Background: dirt flies from a robot vacuum's roller through a short duct into its dust bin. The chassis forms the duct's floor and sides; this part is the roof.
Origin on the floor under the centre of the body's rear arc, front −y, in mm.
- Duct: 96 wide from y −147 to −137, then narrowing to 50 at y −104.5. Side walls are 1.5 to 2.1 thick at their tops.
- The roof's underside must join the roller chamber's at z 41, y −147, and the bin's port at z 54, y −99.5.
- Above the port the part completes the bin well's front wall, 50 wide, up to z 66.5; a foam seal presses on it.
- Bosses for 2.9 screws: (±45.5, −117), tops cut to the roof's slope, z 49.2 at their middle.
- Circuit board above: underside z 58, rear edge y −103. Two buttons at (±20, −125.5) press it down with 2 N each.
- 4 kPa of suction inside.
- 100,000 a year.

Suction is the main load: about 3,600 mm² of roof at 4 kPa makes 14 N inward. The duct's side walls carry that, so two screws are enough. The 2 mm roof in PC-ABS is strong enough, but on its own it is too limp: nothing else holds its front edge, which spans 96 mm and sags about 1 mm at 4 kPa, out of line with the roller chamber. So two ribs, 1.2 mm thick, run across its top from wall to wall: one 8 mm high along the front edge, and one 6 mm high through the two posts, which leaves 3 mm under the board for its solder joints. The front rib takes about 0.07 N/mm, and with the strip of roof under it has a second moment of area of about 200 mm⁴. At a modulus of 2,400 MPa it sags 5 × 0.07 × 96⁴ / (384 × 2,400 × 200) = 0.16 mm.

The underside rises in one straight slope from the roller chamber to the port, with no step for fluff to catch on. In the injection mould the parting follows this slope, so the roof needs no slide.

Two ears reach out over the bosses, outside the duct, so the screws make no holes in the air path. At the rear a tongue stands up to z 66.5, flush with the well, and gives the bin's seal one flat face.

Two posts, 3.5 mm thick at the foot, rise from the roof to the board's underside, right below the buttons. With the fan off, a press then goes into the chassis and hardly bends the board. At full suction a roof without ribs sinks about 0.5 mm away from the board, and the posts carry nothing. With the ribs it sinks about 0.1 mm there, and a press bends the board only that far before the posts carry it.

The part in build123d (millimetres):

```python
"""Intake cover."""

from math import acos, atan2, cos, degrees, dist, radians, sin
from build123d import *

CUT, KEEP, TOOL = Mode.SUBTRACT, Mode.INTERSECT, Mode.PRIVATE
SIDES = (1, -1)  # left, right
THIN = 2
DRAFT = 1
RIB_DRAFT = 0.6
CLEAR_D = 3.3
BUTTON_Y = -125.5
BUTTON_X = 20
HOOD_REAR = -147
ROLLER = (-155, 19.5)
BRISTLE_R = 20.5
CHAMBER_R = BRISTLE_R + 1
WELL_Y = (-99.5, -3)
WELL_TOP = 66.5
INTAKE_HALF = 48
THROAT_HALF = 25
THROAT_Z = (41.5, 54)
INTAKE_SCREWS = [(s * 45.5, -117) for s in SIDES]
BOARD_AT = (0, -121.5, 58)


def polar(r, angle, about=(0, 0)):
    return about[0] + r * cos(radians(angle)), about[1] + r * sin(radians(angle))


def bearing_of(a, b):
    return degrees(atan2(b[1] - a[1], b[0] - a[0]))


ACROSS = Plane.YZ


def rect(x0, x1, y0, y1, r=0):
    with BuildSketch() as s:
        with Locations(((x0 + x1) / 2, (y0 + y1) / 2)):
            RectangleRounded(abs(x1 - x0), abs(y1 - y0), r) if r else Rectangle(abs(x1 - x0), abs(y1 - y0))
    return s.sketch


def discs(d, *centres):
    with BuildSketch() as s:
        with Locations(*(centres or [(0, 0)])):
            Circle(d / 2)
    return s.sketch


def rounded(sketch, *corners):
    """The sketch with its corners at (x, y) rounded to r."""
    face = sketch.face()
    for x, y, r in corners:
        face = face.fillet_2d(r, [face.vertices().sort_by_distance((x, y, 0))[0]])
    return Sketch([face])


def outline(*points):
    """A polygon; a third number rounds that corner."""
    if sum(a[0] * b[1] - a[1] * b[0] for a, b in zip(points, points[1:] + points[:1])) < 0:
        points = points[::-1]
    with BuildSketch() as s:
        Polygon(*[p[:2] for p in points], align=None)
    return rounded(s.sketch, *[p for p in points if len(p) > 2])


def mirrored(*points):
    """A polygon from its left half."""
    return outline(*points, *[(-p[0], *p[1:]) for p in points[::-1]])


def banded(*circles, grow=0):
    """The outline of a band round circles (x, y, r), given anticlockwise."""
    circles = [(x, y, r + grow) for x, y, r in circles]
    pairs = list(zip(circles, circles[1:] + circles[:1]))
    ways = [bearing_of(a, b) - degrees(acos((a[2] - b[2]) / dist(a[:2], b[:2]))) for a, b in pairs]
    with BuildSketch() as s:
        with BuildLine():
            for (a, b), way, before in zip(pairs, ways, ways[-1:] + ways):
                CenterArc(a[:2], a[2], before, (way - before) % 360)
                Line(polar(a[2], way, a), polar(b[2], way, b))
        make_face()
    return s.sketch


def drafted(sketch, start, end, draft=DRAFT, on=Plane.XY, mode=Mode.ADD):
    """Extrudes the sketch from one level to another; it narrows by the draft on the way."""
    way = on.z_dir * (1 if end > start else -1)
    faces = [f if f.normal_at().dot(way) > 0 else -f for f in (on.offset(start) * sketch).faces()]
    return extrude(faces, abs(end - start), dir=way, taper=draft, mode=mode)


def straight(sketch, start, end, on=Plane.XY, mode=Mode.ADD):
    return drafted(sketch, start, end, 0, on, mode)


def intake_plan(grow):
    return mirrored((INTAKE_HALF + grow, HOOD_REAR - 0.5), (INTAKE_HALF + grow, -137), (THROAT_HALF + grow, WELL_Y[0] - 5), (THROAT_HALF + grow, WELL_Y[0] - 1))


def roof_z(y):
    """The underside of the intake's roof."""
    return ROLLER[1] + CHAMBER_R + (THROAT_Z[1] - ROLLER[1] - CHAMBER_R) * (y - HOOD_REAR) / (WELL_Y[0] - HOOD_REAR)


def above_roof(lift=0):
    return outline((-160, roof_z(-160) + lift), (-90, roof_z(-90) + lift), (-90, 90), (-160, 90))


front = WELL_Y[0]
ear_top = roof_z(INTAKE_SCREWS[0][1]) + 3.3
over = lambda lift: straight(above_roof(lift), -60, 60, ACROSS, TOOL)
with BuildPart() as p:
    plan = (intake_plan(2.2) & rect(-60, 60, HOOD_REAR + 0.2, front - 2.8)) + rect(-THROAT_HALF, THROAT_HALF, front - 4, front - 0.05)
    add(straight(plan, 30, 70, mode=TOOL) - over(THIN))
    for x, y in INTAKE_SCREWS:
        drafted(banded((x, y, 3.8), (x * 0.78, y, 3.8)), ear_top - 6, ear_top)
    drafted(rect(-THROAT_HALF, THROAT_HALF, front - 2.3, front - 0.05), THROAT_Z[1] - 1, WELL_TOP, RIB_DRAFT)  # flush with the well, for the inlet seal
    drafted(discs(3.6, *[(s * BUTTON_X, BUTTON_Y) for s in SIDES]), 45, BOARD_AT[2])  # carry the board under the buttons
    for y, high in ((HOOD_REAR + 1.5, 8), (BUTTON_Y, 6)):  # ribs from wall to wall stiffen the roof against the suction
        drafted(intake_plan(1.5) & rect(-60, 60, y - 0.6, y + 0.6), roof_z(y), roof_z(y) + THIN + high, RIB_DRAFT)
    add(over(0), mode=KEEP)
    straight(discs(CLEAR_D, *INTAKE_SCREWS), 40, 60, mode=CUT)

result = p.part
```
